The lid of a pool robot, through which the owner sees the filter. In mm: x from the centre line, y rearward from mid-wheelbase, z from the pool floor.
- Shell: seat from z 209 at y -176 to 266 at y 161, half width 140 in front and 131 behind. At the rear, between the hinges, a lip 124 wide rises from it, rounded to a radius of 43 about the hinge axis.
- Hinge: axis at y 151, z 238; opens 100°. Two arms, 16 wide, join under the top at x ±76, y 88 to 114.
- Coarse filter: rim from z 237 at y -70 to 254 at y 77, about 229 wide, hollowed round the pump. Dirty water inside must not pass over it.
- Nozzle: base plate 116 x 88 with 22 corners, centred at y 77, top at z 289; its 76 collar passes down at y 79.
- Latch: 85 wide, rocks 9° on 3 mm pins at y -129, z 259.5, against springs at x ±27, y -121.
- Hand's way to the grip: 192 wide, up to z 238, in front.
- Suction below: up to 10 kPa. Air must escape as it sinks.
- Sun, chlorine; 40,000 a year.

Polycarbonate is clear and tough enough for a lid that gets dropped shut. It must be a UV-stabilised grade, as plain polycarbonate yellows and turns brittle in the sun. It is injection moulded in a polished mould without slides, with a 2.5 mm wall.

The suction pulls the lid onto the shell, so its edge lies 0.1 mm over the seat without a gasket. At the rear the edge is relieved by up to 1.9 mm, because it dips as the lid turns. This leaves some 70 mm² open at each hinge, where the pump draws in pool water past the filter: about 0.4 l/s through the two at the full 10 kPa. Between the hinges the lid is cut away round the shell's lip, with a gap of 0.3 mm, which lets in another 0.1 l/s.

Inside, a wall follows the filter's rim and curves round the pump. It ends just above the rim and keeps dirty water in the filter. Its draft thickens it from 1.9 mm at the lower edge in front to 3 mm at the root. That is more than the top it hangs from, so a sink line will show there; it lies over the filter's rim and does not spoil the view into the filter.

A pocket in front takes the latch. Its pin slots open upward in one wall and downward in the next, which lets the mould form them without side cores. Two ribs stop the latch's travel, and two studs centre its springs.

Low frames place the hinge arms, and a raised, recessed seat takes the nozzle. Six 2.5 mm holes in the crown and the corners let the air out.

The model, in CadQuery:

```python
"""Lid."""

import math
import cadquery as cq

WALL = 2.5
DRAFT = 0.7
FAR = 400  # beyond every piece
RIM = (-176, 161, 140, 131, 4.4, 4.7, 209, 266)
LID_WAIST = (-163, 153, 129, 121, 4.5, 4.6, 236, 278)
LID_TOP = (-141, 140, 111, 105, 4.5, 4.4, 264, 287)
RING_POINTS = 28  # on each half
BAND_T = 2.5
WELL = [(108, 56, -192, 8), (112, 67, -177, 14), (122, 78, -159, 19), (139, 86, -147, 20), (164, 92, -140.5, 20), (235, 98, -137, 18)]  # z, half width, rear wall, corner radius
SEAT_GAP = 0.1  # between faces that close the water's way
TAIL_LIP_X, TAIL_LIP_R = 62, 43
HINGE_X = 76
HINGE_Y = 151
HINGE_Z = 238
ARM_W = 16
ARM_Y = (88, 114)
LID_EDGE_R, LID_RELIEF, TAIL_GAP = 4, (138, 1.9), 0.3
LID_VENTS, LID_VENT_D = [(101, -64), (101, 71), (40, 131)], 2.5  # in the dam's corners and at the crown
ARCH_X, ARCH_Z = 96, 238
LATCH_X = 43
LATCH_REAR = -115
LATCH_Y = -129
LATCH_Z = 259.5
LATCH_PIN = 3
PADDLE_Y = -141
POCKET_Z = 246
SPRING_X = 27
SPRING_Y = -121
LATCH_DROP = 2.2
SPRING_D = 7
SPRING_WIRE = 0.7
DAM_X, DAM_Y, DAM_R, DAM_T = 107.5, (-71, 78), 48, 1.7  # the lid's wall that closes on the filters
PUMP_Y = 79
BASE_X, BASE_Y, BASE_R, BASE_Z = 58, (33, 121), 22, 289  # the nozzle's base plate
COLLAR_D = 76
BASKET_T = 2
BASKET_RIM = ((-70, 235), (77, 252))
NOTCH_Y = 84


def slope(angle):
    return math.tan(math.radians(angle))


def outline(x0, x1, y0, y1, z, front=0, rear=0):
    """A rectangle at height z, with its front and rear corners rounded."""
    corners = [
        ((x1 - front, y0), (x1, y0 + front), front),
        ((x1, y1 - rear), (x1 - rear, y1), rear),
        ((x0 + rear, y1), (x0, y1 - rear), rear),
        ((x0, y0 + front), (x0 + front, y0), front),
    ]
    wire = cq.Workplane("XY", origin=(0, 0, z)).moveTo(x0 + front, y0)
    for start, end, r in corners:
        wire = wire.lineTo(*start)
        if r:
            wire = wire.tangentArcPoint(end, relative=False)
    return wire.close()


def block(x0, x1, y0, y1, z0, z1, r=0, draft=0.0):
    """A block from z0 to z1; draft narrows it toward z1."""
    front, rear = r if isinstance(r, tuple) else (r, r)
    first = outline(x0, x1, y0, y1, z0, front, rear)
    if not draft:
        return first.extrude(z1 - z0)
    by = (z1 - z0) * slope(draft)
    last = outline(x0 + by, x1 - by, y0 + by, y1 - by, z1, front and front - by, rear and rear - by)
    return cq.Workplane(obj=cq.Solid.makeLoft([first.val(), last.val()], True))


def along_x(points, x0, x1):
    """Points are (y, z)."""
    return cq.Workplane("YZ", origin=(x0, 0, 0)).polyline(points).close().extrude(x1 - x0)


def pin(d, z0, z1, at=(0, 0), draft=0.0):
    """A round of diameter d at z0; draft narrows it toward z1."""
    profile = [(0, z0), (d / 2, z0), (d / 2 - (z1 - z0) * slope(draft), z1), (0, z1)]
    return cq.Workplane("XZ", origin=(*at, 0)).polyline(profile).close().revolve(360, (0, 0, 0), (0, 1, 0))


def pair(solid):
    """The solid and its twin on the other side."""
    return solid.union(solid.mirror("YZ"))


def height(row, y):
    return row[6] + (row[7] - row[6]) * (y - row[0]) / (row[1] - row[0])


def under(row, lift=0.0):
    """All that lies under a ring's plane."""
    return along_x([(-FAR, -FAR), (FAR, -FAR), (FAR, height(row, FAR) + lift), (-FAR, height(row, -FAR) + lift)], -FAR, FAR)


def between(a, b, share):
    return tuple(p + (q - p) * share for p, q in zip(a, b))


def shrunk(row, by):
    """The ring moved in by so much, on its own plane."""
    y0, y1 = row[0] + by, row[1] - by
    return (y0, y1, row[2] - by, row[3] - by, row[4], row[5], height(row, y0), height(row, y1))


def ring(row):
    """A closed section of the skin."""
    y0, y1, w0, w1, n0, n1 = row[:6]
    half = []
    for k in range(RING_POINTS + 1):
        angle = math.radians(180 * k / RING_POINTS - 90)
        c, s = math.cos(angle), math.sin(angle)
        n = n0 if s < 0 else n1
        r = (abs(c) ** n + abs(s) ** n) ** (-1 / n)
        share = (1 + r * s) / 2
        x, y = r * c * (w0 + (w1 - w0) * share), y0 + (y1 - y0) * share
        half.append(cq.Vector(x, y, height(row, y)))
    other = [cq.Vector(-p.x, p.y, p.z) for p in reversed(half)]
    ways = [cq.Vector(half[1].x, 0, 0), cq.Vector(-half[-2].x, 0, 0)]
    steps = list(range(RING_POINTS + 1))
    return cq.Wire.assembleEdges([
        cq.Edge.makeSpline(half, tangents=ways, parameters=steps, scale=False),
        cq.Edge.makeSpline(other, tangents=ways[::-1], parameters=steps, scale=False),
    ])


def lid_skin(depth=0.0):
    foot = between(RIM, LID_WAIST, -0.15 - 0.05 * depth)
    head = between(LID_WAIST, LID_TOP, 1.1 + 0.03 * depth)
    rows = ((foot, 1.05), (LID_WAIST, 1.18), (head, 1.3))
    return cq.Workplane(obj=cq.Solid.makeLoft([ring(shrunk(row, 0.3 + k * depth)) for row, k in rows]))


def tail_lip(grow=0.0):
    return (
        cq.Workplane("YZ", origin=(0, HINGE_Y, HINGE_Z))
        .circle(TAIL_LIP_R + grow)
        .extrude(TAIL_LIP_X + grow, both=True)
        .intersect(block(-FAR, FAR, 140, FAR, 0, FAR))
    )


def base(by, z0, z1, draft=0.0):
    """The outline of the nozzle's base plate, moved inward and drawn from z0 to z1."""
    return block(by - BASE_X, BASE_X - by, BASE_Y[0] + by, BASE_Y[1] - by, z0, z1, BASE_R - by, draft)


def latch_pocket(by=0.0):
    return block(-LATCH_X - by, LATCH_X + by, -200, LATCH_REAR + by, POCKET_Z - by, 275, (0, 6 + by), -DRAFT)


def pin_slot(d, x0, x1, y, z, way):
    """A slot round a pin along x, open upward (1) or downward (-1)."""
    r, end = d / 2 + 0.1, z + way * 30
    slot = along_x([(y - r, z - way * r), (y + r, z - way * r), (y + r + 0.4, end), (y - r - 0.4, end)], x0, x1)
    return slot.edges("|X").edges("<Z" if way > 0 else ">Z").fillet(r - 0.01)


def filter_top(lift=0.0):
    """All that lies under the rim of the basket, which carries the coarse filter's rim, 2 thick."""
    (y0, z0), (y1, z1) = BASKET_RIM
    return under((y0, y1, 0, 0, 0, 0, z0, z1), lift)


def lid_body(depth=0.0):
    """The lid with the raised seat for the nozzle, or what lies that deep inside it."""
    seat = base(depth - 6.5, 262, BASE_Z - 0.6 - depth * 1.8, 5)
    dome = lid_skin(depth).intersect(under(LID_TOP, -depth), clean=False)
    return dome.faces(">Z").edges().fillet(LID_EDGE_R - depth).union(seat)


def under_lid():
    """All under the lid's edge, which is relieved at the rear, where it dips as the lid opens."""
    start, most = LID_RELIEF
    edge = [(y, height(RIM, y) + SEAT_GAP + relief) for y, relief in ((-FAR, 0), (start, 0), (RIM[1], most), (FAR, most))]
    return along_x(edge + [(FAR, 0), (-FAR, 0)], -FAR, FAR)


def dam(by=0.0):
    """The room over the filters, which curves round the pump, or what lies that far inside it."""
    draft, more = (DRAFT, 1) if by else (-DRAFT, 0)
    room = block(by - DAM_X, DAM_X - by, DAM_Y[0] + by, DAM_Y[1] - by, 230 - more, 295 + more, 8 - by, draft)
    return room.cut(pin(2 * (DAM_R + by), 228, 297, (0, NOTCH_Y), -draft))


def arm_frame(by, z0, z1):
    return block(HINGE_X - ARM_W / 2 - by, HINGE_X + ARM_W / 2 + by, ARM_Y[0] - by, ARM_Y[1] + by, z0, z1)


def make_lid():
    well_rear = WELL[-1][2]

    # the wall behind the hand's way
    inside = block(-ARCH_X - 3.4, ARCH_X + 3.4, -240, well_rear + 2, 200, 290, (0, 20), -DRAFT)
    inside = inside.cut(block(-ARCH_X - 1.6, ARCH_X + 1.6, -250, well_rear + 0.2, 199, 291, (0, 18), DRAFT))
    inside = inside.union(latch_pocket(WALL).intersect(block(-FAR, FAR, PADDLE_Y + 0.1, 0, 0, FAR)))
    inside = inside.union(pair(block(LATCH_X + 1, LATCH_X + 2 * WALL + 0.3, LATCH_Y - 6.5, LATCH_Y + 5, LATCH_Z - 4, 275, 0, -DRAFT)))
    inside = inside.union(dam().cut(dam(DAM_T)).cut(filter_top(BASKET_T + SEAT_GAP / 2)))
    # frames that place the hinge arms
    frame = arm_frame(1.8, 270, 290).cut(arm_frame(0.2, 260, 300)).cut(under(LID_TOP, -WALL - 2.5))
    inside = inside.union(pair(frame))

    lid = lid_body().cut(lid_body(WALL).cut(inside))
    arch = block(-ARCH_X, ARCH_X, -FAR, well_rear - 3, 150, ARCH_Z).edges("|Y and >Z").fillet(20)
    lid = lid.cut(under_lid()).cut(tail_lip(TAIL_GAP)).cut(arch)
    lid = lid.cut(latch_pocket()).cut(block(-LATCH_X, LATCH_X, -200, PADDLE_Y, 200, POCKET_Z + 1))
    lid = lid.cut(pair(pin_slot(LATCH_PIN, LATCH_X - 1, LATCH_X + WALL + 0.2, LATCH_Y, LATCH_Z, 1)))
    lid = lid.cut(pair(pin_slot(LATCH_PIN, LATCH_X + WALL + 0.2, LATCH_X + 8, LATCH_Y, LATCH_Z, -1)))
    lid = lid.union(pair(pin(SPRING_D - 2 * SPRING_WIRE - 1, POCKET_Z, POCKET_Z + 3, (SPRING_X, SPRING_Y), 5)))
    # the latch's stops
    lid = lid.union(pair(block(9, 11, LATCH_REAR - 4, LATCH_REAR + 1, POCKET_Z - 1, height(LID_TOP, LATCH_REAR) - BAND_T - LATCH_DROP, 0, DRAFT)))
    lid = lid.cut(base(-0.3, BASE_Z - WALL, 300)).cut(pin(COLLAR_D + 0.4, 275, 300, (0, PUMP_Y)))
    lid = lid.cut(block(-3, 3, BASE_Y[1] - 1, BASE_Y[1] + 1.3, BASE_Z - WALL, 300))  # room for the nozzle's gate mark
    for x, y in LID_VENTS:  # the air leaves as it sinks
        lid = lid.cut(pair(pin(LID_VENT_D, height(LID_TOP, y) - WALL - 1, BASE_Z, (x, y))))
    return lid


result = make_lid()
```
